Design the outer panel of a cabinet door; its inner frame and hinge lugs, welded in before the finish, are a separate job. Datums are the body's front face and centre line, and pad level.

- The body is 600 mm wide. The opening is 510 mm wide, from 95 to 1,004 mm up. A rain gutter round it stands 19.6 mm in front of the body and reaches 11 mm outward.
- The seal needs the panel's inner skin 23.8 mm in front of the body.
- The hinge axis is upright, 16 mm in front of the body and 289 mm from the centre line. The hinges are hidden inside the panel's edge. The door turns 112° and must not touch the body.
- The key lock, 235 mm from the centre line at mid-height, needs a hole 22.5 mm in diameter and 20.1 mm across flats after finishing.
- The roof's edge is at 1,037 mm, and the open door lifts 10 mm to come off.

Expect rain, and 100 N pushes at the free edge. 4,000 a year.

A shallow tray covers the opening, hides the hinges and stiffens its own rim. It is 945 by 596 mm with edges 20 mm deep, in 1.2 mm galvanised steel. It laps the opening by 43 mm at the sides and 18 mm at top and bottom. There its edges clear the gutter by 5.8 mm, so the door can't be lifted off while shut. Its top stays 15 mm below the roof's edge, enough for the 10 mm lift.

The swing settles the edge depth. The rear corner lies 11 mm behind the axis and 9 mm beside it, so it turns on a 14.2 mm radius and clears the body by 1.8 mm. An edge 3 mm deeper would touch.

The blank is laser cut and folded on the brake. The edges meet at the corners with 0.2 mm gaps, and the bends leave a notch 2.7 mm square at each corner. Both are welded shut and ground to keep water out. The frame and the hinge lugs are welded in next, and zinc-rich primer makes good the ground seams. Powder follows, 0.08 mm thick, so the lock hole is cut 0.2 mm larger both ways.

CAD program (CadQuery, mm):

```python
"""Door. Outer face on z = 0, 25 mm in front of the body; z points toward the body.
Height along x, from the door's mid-height, 549.5 mm above the pad."""

import cadquery as cq

T, R = 1.21, 1.5  # sheet thickness and inside bend radius
BEND = R + T
WIDTH = 600
DOOR_H = 945
DOOR_EDGE = 20
DOOR_W = WIDTH - 4
CORNER_GAP = 0.2  # before the corners are welded
LOCK_Y = -235
LOCK_HOLE = 22.5
LOCK_FLATS = 20.1
COAT_ROOM = 0.2  # the hole is cut so much larger, and has the standard's sizes once it is coated


def channel(plane, width, leg, t=T, r=R):
    """U section by its outside sizes: its back lies on the x axis."""
    x = width / 2
    bend = r + t
    return (
        cq.Workplane(plane)
        .moveTo(-x, leg)
        .lineTo(-x, bend)
        .tangentArcPoint((bend, -bend))
        .lineTo(x - bend, 0)
        .tangentArcPoint((bend, bend))
        .lineTo(x, leg)
        .lineTo(x - t, leg)
        .lineTo(x - t, bend)
        .tangentArcPoint((-r, -r))
        .lineTo(-x + bend, t)
        .tangentArcPoint((-r, r))
        .lineTo(-x + t, leg)
        .close()
    )


def flatted(d, flats, depth):
    return (
        cq.Workplane("XY")
        .circle(d / 2)
        .extrude(depth)
        .intersect(cq.Workplane("XY").rect(flats, 2 * d).extrude(depth))
    )


def tray(length, width, edge):
    """Sheet with four edges folded up and its corners notched."""
    ends = channel("XZ", length, edge).extrude(width / 2 - BEND, both=True)
    sides = channel("YZ", width, edge).extrude(length / 2 - BEND, both=True)
    return ends.union(sides)


# The edges run on to close the corners
long_edges = (
    cq.Workplane("XY", origin=(0, 0, BEND))
    .rarray(1, DOOR_W - T, 1, 2)
    .rect(DOOR_H - 2 * (T + CORNER_GAP), T)
    .extrude(DOOR_EDGE - BEND)
)
short_edges = (
    cq.Workplane("XY", origin=(0, 0, BEND))
    .rarray(DOOR_H - T, 1, 2, 1)
    .rect(T, DOOR_W - 2 * (T + CORNER_GAP))
    .extrude(DOOR_EDGE - BEND)
)
lock = flatted(LOCK_HOLE + COAT_ROOM, LOCK_FLATS + COAT_ROOM, T).translate((0, LOCK_Y, 0))

result = (
    tray(DOOR_H, DOOR_W, DOOR_EDGE)
    .union(long_edges)
    .union(short_edges)
    .cut(lock)
)
```
